One finger of a three-finger rock claw. Datum: claw axis and top face; r outward, z up, mm.

- Pivot: a 3 mm pin at r 38, z −12, between lugs 12.6 apart. It turns inward 17.5° and must float 2.5 upward. The lugs' inner faces, r 31.5, z −39 to −20, can stop it. Inboard of the lugs and below them the gap is 20.6.
- A 0.6 mm tendon leaves a drum at z −48.6, 7.5 to one side of the axis. It reaches the finger at z −52 and pulls with up to 16 N through a 7 mm spring, 23 long plus a 2 mm end stop, carried in the finger.
- A 6 mm opening spring presses down at r 22.5 from a ceiling at z −5. It needs 16 of length.
- Pad below: a socket 20.3 wide to r 43.15, floor z −60. Grooves 3.3 wide at ±5.5 run on to r 49.15, floor z −57. Cross holes at r 39, z −57.5.
- 18 a year.

Tendon, spring, stop and pad all meet in this small lever, so I print it in PA12 as one piece.

A 12 mm neck hangs between the lugs on a slot 3.4 wide and 5.6 long, which gives the float. Below, the body widens to 20 mm. Its heel reaches up behind the lugs and stops the finger when open. Beside the neck the window starts at r 31.5, not 31.2: otherwise it would cut 0.3 mm off the heel's face on the open side, and the heel would meet only one lug. The 7.3 mm left still lets the 7 mm spring in.

The tendon enters low and turns up over a saddle of 5.25 mm radius. It then runs through a 1.5 mm hole to the spring. The spring stands in a window open to one side, so it can be slipped in with its end stop. A 1 mm lip keeps it on its seat. At least 2.2 mm of wall remains beside the window.

A shelf with a small cone carries the opening spring and lets it lean as the finger turns.

Two 3 mm prongs fill the pad's grooves and take its twist. One 1.8 mm cross hole takes a tapping screw from each side.

The model, in CadQuery:

```python
"""Finger. Its neck hangs on the pin by a slot, and its heel stops on the lugs. The series spring stands in a window that opens to one side,
the return spring on a shelf. Two prongs key the pad, which is screwed on from both sides."""

import cadquery as cq

TAPPING_PILOT = 1.8
PIVOT, PIVOT_PIN, PIVOT_PLAY, FINGER_FLOAT = (38, -12), 3, 0.4, 2.5  # the pin lies in a slot of the finger
FINGER_W = 20
FINGER_NECK = 12
LUG_R = 3.5
LUG_IN = 31.5
FINGER_IN, FINGER_OUT, FINGER_FLOOR, HEEL_TOP, PRONG_OUT, PRONG_W, PRONG_Y = 29, 43, -60, -30, 49, 3, 5.5
PAD_TOP = -54
PAD_SCREW = (39, -57.5)
PRONG_FLOOR = -57
PRONG_OUTLINE = [(FINGER_OUT - 1, -46), (PRONG_OUT, PAD_TOP), (PRONG_OUT, PRONG_FLOOR), (FINGER_OUT - 1, PRONG_FLOOR)]
TENDON_HOLE = 1.5
SADDLE_R, SADDLE_Z, SADDLE_W, SADDLE_ROOM = 6, -52.5, 8, 4  # the tendon turns up into the finger
RETURN_X = 22.5
RETURN_SEAT = -21
SHELF_W = 7
SHELF_T = 2.5
SHELF_ROOT = 9
PIP_D = 4.8
PIP_H = 1.5
SERIES_FITTED = 23
SERIES_X, SERIES_SEAT, SERIES_POCKET, SERIES_LIP, NIPPLE_L = FINGER_IN + SADDLE_R, -43, 7.6, 1, 2


def revolved(*profile):
    """A round solid about z from its (radius, z) outline."""
    return cq.Workplane("XZ").polyline(profile).close().revolve(360, (0, 0), (0, 1))


def pip():
    """A cone that centres the end of a return spring and lets it lean."""
    return revolved((0, 0), (PIP_D / 2, 0), (PIP_D / 2 - PIP_H / 2, PIP_H), (0, PIP_H))


def plate(outline, width):
    """A plate across y, centred, from its (x, z) outline."""
    return cq.Workplane("XZ").polyline(outline).close().extrude(width / 2, both=True)


out, top, shelf = PIVOT[0] + LUG_R, PIVOT[1] + LUG_R, RETURN_X - SHELF_W / 2
window, turn = SERIES_FITTED + NIPPLE_L, SADDLE_Z + SADDLE_R

neck = plate(
    [(FINGER_IN, SERIES_SEAT), (out, SERIES_SEAT), (out, top), (PIVOT[0] - LUG_R / 2, top), (FINGER_IN, PIVOT[1] - LUG_R)],
    FINGER_NECK,
)
neck = neck.edges("|Y").filter(lambda e: e.Center().z > HEEL_TOP).fillet(3)

finger = neck.union(
    plate(
        [(FINGER_IN, FINGER_FLOOR), (FINGER_OUT, FINGER_FLOOR), (FINGER_OUT, SERIES_SEAT + out - FINGER_OUT), (out, SERIES_SEAT),
         (LUG_IN, SERIES_SEAT), (LUG_IN, HEEL_TOP), (FINGER_IN, HEEL_TOP)],
        FINGER_W,
    )
)
finger = finger.union(
    plate(
        [(shelf, RETURN_SEAT), (shelf, RETURN_SEAT - SHELF_T), (FINGER_IN, RETURN_SEAT - SHELF_ROOT), (FINGER_IN, RETURN_SEAT)],
        SHELF_W,
    )
)
finger = finger.union(pip().translate((RETURN_X, 0, RETURN_SEAT)))
for way in (1, -1):
    finger = finger.union(plate(PRONG_OUTLINE, PRONG_W).translate((0, way * PRONG_Y, 0)))

finger = finger.cut(
    cq.Workplane("XZ")
    .pushPoints([(PIVOT[0], PIVOT[1] - FINGER_FLOAT / 2)])
    .slot2D(PIVOT_PIN + FINGER_FLOAT + PIVOT_PLAY / 4, PIVOT_PIN + PIVOT_PLAY, 90)
    .extrude(FINGER_W, both=True)
)
finger = finger.cut(cq.Workplane("XZ").moveTo(*PAD_SCREW).circle(TAPPING_PILOT / 2).extrude(FINGER_W, both=True))

# window, with a lip that keeps the spring on its seat
opening = (
    cq.Workplane("XY", origin=(SERIES_X, -FINGER_W / 2, SERIES_SEAT + SERIES_LIP))
    .slot2D(FINGER_W + SERIES_POCKET, SERIES_POCKET, 90)
    .extrude(window - SERIES_LIP)
)
# beside the neck it spares the heel's face, which stops on the lug
spared = cq.Workplane(
    "XY", origin=(LUG_IN - SERIES_POCKET, -FINGER_NECK / 2 - FINGER_W, SERIES_SEAT + SERIES_LIP)
).box(SERIES_POCKET, FINGER_W, window - SERIES_LIP, centered=False)
finger = finger.cut(opening.cut(spared))
finger = finger.cut(cq.Workplane("XY", origin=(SERIES_X, 0, SERIES_SEAT)).circle(SERIES_POCKET / 2).extrude(SERIES_LIP))

# the tendon's way over the saddle
saddle = cq.Workplane("XZ", origin=(FINGER_IN, 0, turn)).circle(SADDLE_R - TENDON_HOLE / 2).extrude(SADDLE_W / 2, both=True)
tendon_way = (
    cq.Workplane("XZ", origin=(FINGER_IN, 0, turn - SADDLE_R - SADDLE_ROOM))
    .rect(SADDLE_R + TENDON_HOLE / 2, SADDLE_R + SADDLE_ROOM, centered=False)
    .extrude(SADDLE_W / 2, both=True)
    .cut(saddle)
)
finger = finger.cut(tendon_way)
finger = finger.edges("|Y").edges(cq.selectors.NearestToPointSelector((FINGER_IN, 0, SADDLE_Z))).fillet(TENDON_HOLE)
finger = finger.cut(cq.Workplane("XY", origin=(SERIES_X, 0, turn)).circle(TENDON_HOLE / 2).extrude(SERIES_SEAT - turn))

result = finger
```
